- Clamps a signal cable's rubber seal onto a motor's cover; 20,000 a year.
- Datum: the cover's flat seat, a recess 29 x 12 with R4 corners, z outward, centred on the cable.
- Rubber gasket on the seat: 1.5 thick, to be squeezed to 1.2 and no further. It has two 4.9 mm holes at x = ±10.5.
- Rubber bush on top of it: 9 across at the foot, 5 high, narrowing by 5° a side. It must be pressed onto the cable jacket, 6 across.
- Two M2.5 x 12 pan-head screws at x = ±10.5, into blind threads 3.5 deep.
- Height free above the seat: 15.
- 30 N pull on the cable, coolant drips, about 80 °C.

The rubber must be squeezed by a set amount, however hard someone turns the screws. So a collar round each screw reaches 1.2 mm down through the gasket and lands on the metal.

A cone in the underside is 8.5 mm wide at its mouth, 0.5 less than the bush, with the same taper. It closes the rubber on the jacket over its full height. Above it, a 6.3 mm hole guides the cable.

The block is 28 x 11 and 8 high, so the 12 mm screws enter their threads by 2.8 mm. That height would be a thick lump in plastic, so two pockets from below, between the cone and the screws, leave walls of about 1.35 mm on either side at the foot.

I mould it in glass-filled PBT for heat and stiffness. Cone, pockets and screw holes all open downward and are drafted, so one mould half forms them and nothing is machined.

The part in build123d (millimetres):

```python
"""Encoder outlet. z = 0 is the block's underside, 1.2 above the cover's seat; the collars reach down to the seat at z = -1.2."""

import math
from build123d import *

BLEND_R = 0.5                   # the inside corners are rounded at 0.1 less
LEAD = 0.4                      # the cone runs on past the bush by twice this
M25_CLEAR = 2.9
OUTLET_GAP = 1.2
OUTLET_L = 11
OUTLET_W = 28
OUTLET_H = 8
OUTLET_R = 3.5
OUTLET_SCREW_X = 10.5
OUTLET_COLLAR_D = 4.9
BUSH_D = 9
BUSH_H = 5
BUSH_DRAFT = 5
BUSH_SQUEEZE = 0.5
ENCODER_CABLE_D = 6


def level(z):
    return Plane.XY.offset(z)


def circles(plane, places, d):
    with BuildSketch(plane) as holes:
        with Locations(*places):
            Circle(d / 2)
    return holes.sketch


def drafted(sketch, amount, angle):
    """A level sketch pulled along Z, its sides leaning in by the draft."""
    way = (0, 0, math.copysign(1, amount))
    with BuildPart() as prisms:
        for face in sketch.faces():
            with BuildPart(mode=Mode.PRIVATE) as prism:
                extrude(face, amount=abs(amount), dir=way)
                draft(prism.faces().filter_by(Axis.Z, reverse=True), Plane(face.center(), z_dir=way), angle)
            add(prism.part)
    return prisms.part


def inside_corners(part):
    """The edges at which two faces meet in a hollow."""
    normals = {}
    for face in part.faces():
        for edge in face.edges():
            normals.setdefault(edge, []).append(face.normal_at(edge @ 0.5))
    return ShapeList(edge for edge, (a, *b) in normals.items() if b and a.get_angle(b[0]) > 20 and part.solid().is_inside(edge @ 0.5 + (a - b[0]) / 50))


OUTLET_SCREWS = [(-OUTLET_SCREW_X, 0), (OUTLET_SCREW_X, 0)]

with BuildPart() as block:
    with BuildSketch(mode=Mode.PRIVATE) as plan:
        RectangleRounded(OUTLET_W, OUTLET_L, OUTLET_R)
    add(drafted(plan.sketch, OUTLET_H, 1.5))
    fillet(block.edges().group_by(Axis.Z)[-1], 0.8)
    # the cone that closes the bush on the cable
    add(drafted(circles(level(0), [(0, 0)], BUSH_D - BUSH_SQUEEZE), BUSH_H + 2 * LEAD, BUSH_DRAFT), mode=Mode.SUBTRACT)
    Hole(ENCODER_CABLE_D / 2 + 0.15)
    # cored out from below
    with BuildSketch(mode=Mode.PRIVATE) as plan:
        with GridLocations(13.2, 0, 2, 1):
            SlotOverall(7.4, 2, rotation=90)
    add(drafted(plan.sketch, OUTLET_H - 1.8, 1.5), mode=Mode.SUBTRACT)
    fillet(inside_corners(block.part), BLEND_R - 0.1)
    # collars carry the screws through the gasket to the cover
    add(drafted(circles(level(0), OUTLET_SCREWS, OUTLET_COLLAR_D), -OUTLET_GAP, 1.5))
    add(drafted(circles(level(-OUTLET_GAP), OUTLET_SCREWS, M25_CLEAR + 0.2), OUTLET_GAP + OUTLET_H, 0.8), mode=Mode.SUBTRACT)

result = block.part
```
